We need the two beams that close the top of a robot's floor-standing frame at its sides. Each one fits between the inner faces of two cross beams, which are 125 mm square tubes with 4 mm walls. Those faces are 1270 mm apart, and the undersides of all beams lie 2195 mm above the floor.

Under the left beam a 25 mm steel mounting plate is welded near mid-length, lapping 60 mm from the inner side; a top diagonal meets the beam there too. The right beam carries less. The robot hangs from that plate, 310 mm inward of the beam's inner face. Take 1 kN there, weight and reaction together. The robot must place within half a millimetre, so the beam may give only a small part of that.

The frame is welded and painted, and is hosed down every shift. Quantity: 600 a year.

The load hangs well to one side, so the beam is twisted as well as bent. A closed tube resists both. I use the cross beams' own section, 125 × 4 mm in S235, so that the faces are flush and one stock size serves.

Bending, with the ends taken as hinged: 1000 × 1270³/(48 × 210 000 × 4.57·10⁶) = 0.04 mm. Twist: the load acts about 370 mm from the tube's middle, so 370 N·m turns the mid-length by roughly 0.0002 rad, or 0.08 mm at the robot's foot. Together they make 0.12 mm, about a quarter of the half millimetre, and only the reaction's share of that comes and goes as the robot works.

The piece is sawn square at both ends to 1270 mm and has no holes, so water can't enter once the ends are welded all round. The corners keep the tube's 8 mm outer radius.

CAD program (OpenSCAD, mm):

```openscad
// Side beam, drawn upright: z runs along it, and the origin is the middle of its length and section.

$fn = 96;

POST = 125;
TUBE_WALL = 4;
FRAME_Y = 635;  // inner faces of the posts
eps = 1;

module rounded_square(size, r) {
    offset(r = r) square(size - 2 * r, center = true);
}

// Along z, from start to end.
module square_tube(size, wall, start, end) {
    translate([0, 0, start])
        difference() {
            linear_extrude(height = end - start)
                rounded_square(size, 2 * wall);
            translate([0, 0, -eps])
                linear_extrude(height = end - start + 2 * eps)
                    rounded_square(size - 2 * wall, wall);
        }
}

square_tube(POST, TUBE_WALL, -FRAME_Y, FRAME_Y);
```
